Design the tube that holds the bearing of a small fan motor and carries its stator. Heights are from the underside of the plastic housing, which is moulded round the tube's foot up to 2.8 mm. A sintered bronze sleeve, 5.02 mm in diameter and 6 mm long, is pressed in with its top at 9 mm. Below it a loose retaining washer, 3.8 x 0.25 mm, needs room to spread as the 2 mm shaft passes. The shaft's tip runs at 1.1 mm on a plastic pad 2.9 mm across and 0.3 mm thick. The stator, with a 6.7 mm bore, is glued on between 5 and 8 mm. Pulling the rotor off loads the washer with about 11 N. The oil must not leak out below. 200,000 are needed each year.

The sleeve and the stator must share one axis, because the rotor's air gap depends on it. A tube turned from free-cutting brass bar gets both seats in one chucking, which a moulded plastic seat could not match.

The bore is stepped and closed at the bottom by 0.8 mm of brass, so no oil escapes there. From below come a 3 mm well for the pad, a 4.2 mm pocket 0.4 mm high for the washer, and the 5 mm sleeve seat. The pocket's top edge is the shoulder that stops the sleeve at 3 mm. The sleeve grips by 0.02 mm, and a small chamfer leads it in.

Outside, the foot is 7.4 mm and the neck 6.6 mm, which leaves 0.8 mm of wall round the sleeve. The step between them, at 5 mm, sets the stator's height. A groove 1 mm wide and 0.4 mm deep in the foot fills with plastic, so the tube can't be pulled out of the housing. Being round, the groove doesn't stop the tube from turning under the stator's torque. For that the foot has a straight knurl of 0.5 mm pitch on the 1 mm below the groove. Its 46 notches are 0.2 mm deep and fill with plastic too.

The model, in CadQuery:

```python
"""Bearing tube. Moulded into the housing's floor by its groove and knurl; the closed end keeps the oil in."""

import cadquery as cq

TUBE_D, TUBE_NECK_D, TUBE_TOP, TUBE_FLOOR, WELL_D, LEDGE_D, LEDGE_Z = 7.4, 6.6, 9, 0.8, 3, 4.2, 2.6
KEY_D, KEY_Z, TUBE_CHAMFER = 6.6, (1, 2), 0.2
KNURL_COUNT, KNURL_W = 46, 0.4  # 90-degree notches, half as deep as wide, at 0.5 mm pitch
SLEEVE_D = 5
SLEEVE_H = 6
STATOR_Z = 5


def ring(outer, inner, height):
    return cq.Workplane("XY").circle(outer / 2).circle(inner / 2).extrude(height)


def knurl():
    """The notches of the straight knurl, from the foot's end up to the groove."""
    return cq.Workplane("XY").polarArray(TUBE_D / 2, 0, 360, KNURL_COUNT).polygon(4, KNURL_W).extrude(KEY_Z[0])


result = (
    cq.Workplane("XY")
    .circle(TUBE_D / 2)
    .extrude(STATOR_Z)
    .union(cq.Workplane("XY").circle(TUBE_NECK_D / 2).extrude(TUBE_TOP))
    .faces(">Z")
    .edges()
    .chamfer(TUBE_CHAMFER)
    .cut(ring(TUBE_D + 1, KEY_D, KEY_Z[1] - KEY_Z[0]).translate((0, 0, KEY_Z[0])))
    .cut(knurl())  # keeps the tube from turning in the plastic
    .faces(">Z")
    .workplane()
    .cboreHole(WELL_D, SLEEVE_D, SLEEVE_H, TUBE_TOP - TUBE_FLOOR)
    .faces(">Z")
    .workplane()
    .hole(LEDGE_D, TUBE_TOP - LEDGE_Z)  # the retainer lies loose under the sleeve
    .faces(">Z")
    .edges(cq.selectors.RadiusNthSelector(0))
    .chamfer(TUBE_CHAMFER)
)
```
